Small cover wanted for an inspection opening on top of a robot. Through it an electrician reaches the motor controllers and the fuses of the brake chopper and the cooling unit.

The opening is 356 mm across and 100 mm along the robot; its middle is the datum. Six closed M6 rivet nuts surround it, at 0 and ±189 mm across and ±61 mm along. Their heads are 13 mm wide and stand 1.5 mm proud. A foam gasket, 2 mm thick, lies around them. Behind the opening, the case of the brake chopper begins 76 mm from the middle. In front, the heads of two M6 screws, at ±80 mm across, begin 74 mm from it.

The cover carries nothing, but must keep out a hose jet (IP65) and survive being taken off often. We build five robots a year.

Even pressure on the gasket is all that matters here, and a stiff flat plate gives it. I choose 4 mm aluminium 5052. The nut heads act as stops, so the foam is squeezed by a quarter and no more, however hard the screws are tightened. Between stops the plate spans 189 mm at most.

It measures 400 × 144 mm and laps the opening by 22 mm on every side. The screws sit in the middle of that lap, with foam inside and outside them. To the rear this leaves 4 mm to the chopper's case, and in front 2 mm to the two screw heads.

The corners are rounded to 10 mm, because people handle the lid. Six plain holes of 6.6 mm give the M6 screws some play, so it drops on without fiddling. There are no bends, threads or fits: it is laser cut and powder coated all over, with nothing to mask.

CAD program (CadQuery, mm):

```python
"""Controller lid. x runs across the robot, y to its rear; the opening's middle is at y = 314, the lid's underside at z = 0."""

import cadquery as cq

CLEAR = {3: 3.4, 4: 4.5, 5: 5.5, 6: 6.6, 8: 9.0, 10: 11.0, 12: 13.5}
LID_T = 4
CONTROLLER_LID, CONTROLLER_LID_Y, CONTROLLER_LAP = (400, 144), 314, 22  # size, place of its middle along y, and lap over the opening's edge

w, l = (size - CONTROLLER_LAP for size in CONTROLLER_LID)
t = LID_T
hole = CLEAR[6]

lid = (
    cq.Workplane("XY", origin=(0, CONTROLLER_LID_Y, 0))
    .box(*CONTROLLER_LID, t, centered=(True, True, False))
    .edges("|Z")
    .fillet(10)
    .faces(">Z")
    .workplane(origin=(0, CONTROLLER_LID_Y, t))
    .rarray(w / 2, l, 3, 2)
    .hole(hole)
)

result = lid
```
